Four of these connect a mower's floating hood to its sprung posts, so 60,000 are needed a year. Each post ends in a 12 mm ball on a neck about 9 mm thick. Heights are from the ball's centre. The hood has a tube over each ball with a 16 mm bore, its mouth 7 mm below the centre and its first 6 mm straight. The post stands in a round well of 37 mm diameter, whose rim is 4 mm below the centre. On a knock the hood shifts up to 8 mm any way while the ball tilts, and the end of that travel should be soft. The hood is pushed on by hand at assembly, and must not rattle or jump off in use.

The joint has to grip, tilt and cushion, and one piece of TPE can do all three. Its body is 16.5 mm across and is pressed into the 16 mm bore, where the rubber's own squeeze holds it.

Inside is a 12 mm ball seat. Below the ball the lip closes to a radius of 5 mm, 1 mm less than the ball's, so the hood snaps on by hand and stays without play. The mouth flares outward from there and guides the ball in.

Under the tube's mouth the socket widens to a flange 24 mm across and 4.5 mm thick. It meets the well's wall after about 6.5 mm of travel, and the last 1.5 mm squeezes rubber before hard plastic touches. TPE is soft enough to be stripped off the ball-ended core, so the undercut seat needs no moving parts in the mould.

CAD program (build123d, mm):

```python
"""Ball socket. Its lip closes to a radius 1 mm less than the ball's; its flange is the buffer that meets the well. z points up, and the ball's centre is at z = 187."""

import math
from build123d import *

SQUEEZE = 0.5  # press fits of rubber, on the diameter
WELL_D = 37
BALL_Z, BALL_D = 187, 12
FLOAT, BUFFER = 8, 1.5  # travel of the hood on impact, and the last of it, which rubber takes


def corner(before, here, after):
    """The ways into and out of a corner, its turn to the left, and the way that halves it."""
    come, go = (here - before).normalized(), (after - here).normalized()
    return come, go, math.atan2(come.cross(go).Z, come.dot(go)), Vector(-come.Y - go.Y, come.X + go.X).normalized()


def drawn_in(points, inset):
    """The corners (x, y, radius) of an outline, anticlockwise and drawn in by inset."""
    corners = [(Vector(p[0], p[1]), p[2] if len(p) > 2 else 0) for p in points]
    if sum(a[0].cross(b[0]).Z for a, b in zip(corners, corners[1:] + corners[:1])) < 0:
        corners.reverse()
    moved = []
    for k, (here, r) in enumerate(corners):
        _, _, turn, inward = corner(corners[k - 1][0], here, corners[(k + 1) % len(corners)][0])
        here = here + inward * (inset / math.cos(turn / 2))
        moved.append((here.X, here.Y, max(r - math.copysign(1, turn) * inset, 0.3) if r else 0))
    return moved


def outline(points, z=0, inset=0, slope=0, at=Plane.XY):
    """A sketch through corners (x, y, radius), drawn in by inset, on the plane z + slope * y."""
    corners = drawn_in([(p[0], p[1] * math.hypot(1, slope), *p[2:]) for p in points], inset)
    runs = []
    for k, (x, y, r) in enumerate(corners):
        here = Vector(x, y)
        come, go, turn, inward = corner(Vector(corners[k - 1][:2]), here, Vector(corners[(k + 1) % len(corners)][:2]))
        leg = r * math.tan(abs(turn) / 2)
        runs.append([here - come * leg, here + inward * math.copysign(r / math.cos(turn / 2) - r, turn), here + go * leg] if r else [here])
    edges = []
    for run, after in zip(runs, runs[1:] + runs[:1]):
        edges += [Edge.make_three_point_arc(*run)] if len(run) > 1 else []
        edges.append(Edge.make_line(run[-1], after[0]))
    tilted = Plane((0, 0, z), x_dir=(1, 0, 0), z_dir=(0, -slope, 1))
    return Face(Wire(edges)).moved(at.location * tilted.location)


SOCKET_Z, SOCKET_D, SOCKET_GRIP = 180, 16, 6  # mouth, bore and seat of the tubes that take the posts
BUFFER_R, BUFFER_Z = WELL_D / 2 - FLOAT + BUFFER, SOCKET_Z - 4.5

grip, lip = (SOCKET_D + SQUEEZE) / 2, BALL_D / 2 - 1
with BuildPart() as socket:
    revolve(outline([(lip + 2.4, BUFFER_Z), (BUFFER_R, BUFFER_Z), (BUFFER_R - 0.1, SOCKET_Z), (grip, SOCKET_Z), (grip, SOCKET_Z + SOCKET_GRIP), (grip - 0.1, BALL_Z + 3),
                     (SOCKET_D / 2 - 0.1, BALL_Z + 4.5), (7, BALL_Z + 8.5), (0, BALL_Z + 8.5), (0, BALL_Z), (lip, BALL_Z), (lip, BALL_Z - 4)], at=Plane.XZ), Axis.Z)
    with Locations((0, 0, BALL_Z)):
        Sphere(BALL_D / 2, mode=Mode.SUBTRACT)

result = socket.part
```
